Mount a glass code disc, 26 mm across with an 11 mm bore and 0.7 thick, on the tail of a motor shaft that turns at 3000 rpm. Measured from the shaft's 11 mm shoulder, the tail is 7.99 mm thick and 5.9 long, with a flat 0.5 deep from 1.9 to its end, and the disc's reading face must stand at 1.3. The disc is centred by its own track under a camera before it is glued; a magnet 7.9 mm across and 1 thick, glued on the tail's end, must be centred too. A lamp's housing passes at radius 8 and a circuit board lies at 7.5; 20,000 a year.

The disc's face must run true to the bore, so bore, nose and face are cut in one chucking. Free-cutting brass suits that, and it doesn't disturb the magnet.

The nose is 2 mm long and stops on the shaft's shoulder. With a 0.7 mm disc against the face behind it, the reading face lands at 2 - 0.7 = 1.3 mm without any setting. The nose is 10.8 mm thick, which leaves the disc 0.1 mm a side to be shifted until its track runs true.

The body is 15 mm across: an M2.5 x 4 set screw standing on the flat, 3.5 mm from the axis, ends flush at 7.5 and clears the lamp. It is 4.5 mm long, so the 8 mm bore runs 0.6 past the shaft's end and centres the magnet, and the hub ends 1 mm short of the board.

CAD program (FreeCAD, mm):

```python
"""Encoder hub."""

import FreeCAD as App
import Part
from FreeCAD import Vector

TAIL_D = 8
CODE_BORE = 11
CODE_PLAY = 0.2
ENCODER_HUB_D = 15
ENCODER_HUB_H = 4.5
HUB_NOSE_H = 2
SET_SCREW = 2.5


def half_section(points):
    """The section to revolve about z through (r, z) points."""
    corners = [Vector(r, 0, z) for r, z in points]
    return Part.Face(Part.makePolygon(corners + corners[:1]))


def hub_profile():
    """(r, z) outside, from the nose; z = 0 is the face that carries the code disc."""
    nose, body = (CODE_BORE - CODE_PLAY) / 2, ENCODER_HUB_D / 2
    return [(nose - 0.3, -HUB_NOSE_H), (nose, 0.3 - HUB_NOSE_H), (nose, 0), (body, 0), (body, ENCODER_HUB_H - 0.3), (body - 0.3, ENCODER_HUB_H)]


section = half_section([(TAIL_D / 2, 0.3 - HUB_NOSE_H), (TAIL_D / 2 + 0.3, -HUB_NOSE_H), *hub_profile(), (TAIL_D / 2, ENCODER_HUB_H)])
hub = section.revolve(Vector(0, 0, 0), Vector(0, 0, 1), 360)
hub = hub.cut(Part.makeCylinder(SET_SCREW / 2, ENCODER_HUB_D, Vector(0, 0, ENCODER_HUB_H / 2), Vector(1, 0, 0)))

result = hub
Part.show(result)
```
